- Takes the rotation of a shaft inside a sealed switch box through the cover to a position vane above it. It turns 90° with hardly any torque.
- Datum: the cover's top face, heights positive upward.
- Cover: a 12 mm bore from 0 to -10 mm, widening to 13.6 mm at -12 mm to let a seal in, in a boss 19 mm across at its foot. This passage must keep out water to IP67.
- Shaft: 11.95 mm across with two flats 9.5 mm apart, ending at -17 mm. Its last 3 mm taper to 7.95 mm, so the flats begin at -18.2 mm.
- The cover is screwed on, with the spindle and vane already in it. Its thread takes hold 7.5 mm before the cover is home, and the spindle must have found the flats by then.
- Vane: its hub begins at +2 mm and its floor rests at +12 mm. The socket is 12.4 mm round with one flat 3.7 mm from the axis. An M3 screw reaches 4.2 mm below that floor.
- Hosed plant rooms; 3,000 a year.

Because the cover turns as it is screwed on, the spindle must couple to the shaft first and then stay still. A fork does that. It reaches down to -28 mm, 11 mm over the shaft's end, so it already overlaps by 3.5 mm, 2.3 mm of it on the flats, when the cover's thread takes hold. Its 9.7 mm gap gives 0.1 mm a side on the flats, and its floor stays 1.5 mm above the shaft.

The fork is 18 mm across and the shank 11.95 mm. The step between them stops 0.3 mm under the cover's boss, and a clip in a groove just above the cover holds the spindle from the other side.

In the bore, a groove of 8.8 mm diameter leaves 1.6 mm for a 2 mm O-ring, a 20 % squeeze.

The top 10 mm has one flat, so the vane fits only one way round, and an M3 thread 6 mm deep for its screw.

Turned from 303 stainless, with gap and flat milled: it machines well and needs no coating on the sealing surface.

CAD program (build123d, mm):

```python
"""Indicator spindle. It stays in the cover and carries the vane; its fork slips over the shaft's flats before the cover's thread takes hold.

Heights run up from the foot of the switch box, 92 mm below the cover's top face."""

from build123d import *

CUT = Mode.SUBTRACT
DOWN = (0, 0, -1)
PITCH = {3: 0.5, 4: 0.7, 5: 0.8, 6: 1, 8: 1.25}
BOX_TOP = 92
SHAFT_D = 12
SHAFT_TOP = 75
SHAFT_AF = 9.5
SPINDLE_TOP, SPINDLE_FLAT, SPINDLE_SEAL_Z, SPINDLE_BOSS, FORK_D, FORK_Z = 104, 9.5, 85, 12, 18, 64


def outline(corners, plane=Plane.XY):
    """A face from corners (u, v), or (u, v, radius) where they are rounded."""
    anticlockwise = sum(a[0] * b[1] - a[1] * b[0] for a, b in zip(corners, corners[1:] + corners[:1])) > 0
    with BuildSketch(plane) as face:
        Polygon(*[c[:2] for c in corners][::1 if anticlockwise else -1], align=None)
        for u, v, radius in (c for c in corners if len(c) == 3):
            fillet(face.vertices().sort_by_distance((u, v, 0))[0], radius)
    return face.sketch


def turned(profile, at=Location(), mode=Mode.ADD):
    """Revolves corners (radius, height) about the Z of a place."""
    add(at * revolve(outline(profile, Plane.XZ), Axis.Z, mode=Mode.PRIVATE), mode=mode)


def block(xs, ys, zs, mode=Mode.ADD):
    with Locations(tuple(sum(span) / 2 for span in (xs, ys, zs))):
        Box(*[abs(b - a) for a, b in (xs, ys, zs)], mode=mode)


def rod(d, z0, z1, at=Location(), mode=Mode.ADD):
    turned([(0, z0), (d / 2, z0), (d / 2, z1), (0, z1)], at, mode)


def groove(radius, floor, z, width):
    return [(radius, z), (floor, z), (floor, z + width), (radius, z + width)]


def hole(at, along, d, depth, **more):
    return dict(at=at, along=along, d=d, depth=depth, **more)


def tapped(at, along, size, length):
    return hole(at, along, round(size - PITCH[size] + 0.01, 1), length + 2 * PITCH[size], tap=size, tap_depth=length)


def drilled(holes):
    """Cuts holes with their drill points, and threads at the major diameter."""
    for h in holes:
        r, depth, mouth = h.get("ream", h["d"]) / 2, h["depth"], Plane(h["at"], z_dir=h["along"]).location
        turned([(0, 0), (r, 0), (r, depth), (0, depth + (0 if h.get("flat") else 0.6 * r))], mouth, CUT)
        if "tap" in h:
            rod(h["tap"], 0, h["tap_depth"], mouth, CUT)


SHAFT_R = SHAFT_D / 2 - 0.025
FORK_TOP, FORK_HALF, FORK_FLOOR = BOX_TOP - SPINDLE_BOSS - 0.3, SHAFT_AF / 2 + 0.1, SHAFT_TOP + 1.5
SPINDLE_PROFILE = [(SHAFT_R - 0.5, SPINDLE_TOP), (SHAFT_R, SPINDLE_TOP - 1), (SHAFT_R, FORK_TOP), (FORK_D / 2, FORK_TOP)]
SPINDLE_GROOVES = [(SHAFT_R, 4.4, SPINDLE_SEAL_Z, 2.65), (SHAFT_R, 4.5, BOX_TOP + 0.1, 1.3)]
SPINDLE_TAP = tapped((0, 0, SPINDLE_TOP), DOWN, 3, 6)

with BuildPart() as spindle:
    turned([(0, SPINDLE_TOP), *SPINDLE_PROFILE, (FORK_D / 2, FORK_Z), (0, FORK_Z)])
    for sizes in SPINDLE_GROOVES:
        turned(groove(*sizes), mode=CUT)
    block((-FORK_HALF, FORK_HALF), (-FORK_D, FORK_D), (FORK_Z, FORK_FLOOR), CUT)
    block((SPINDLE_FLAT - SHAFT_D / 2, SHAFT_D), (-SHAFT_D, SHAFT_D), (BOX_TOP + 2, SPINDLE_TOP), CUT)
    drilled([SPINDLE_TAP])

result = spindle.part
```
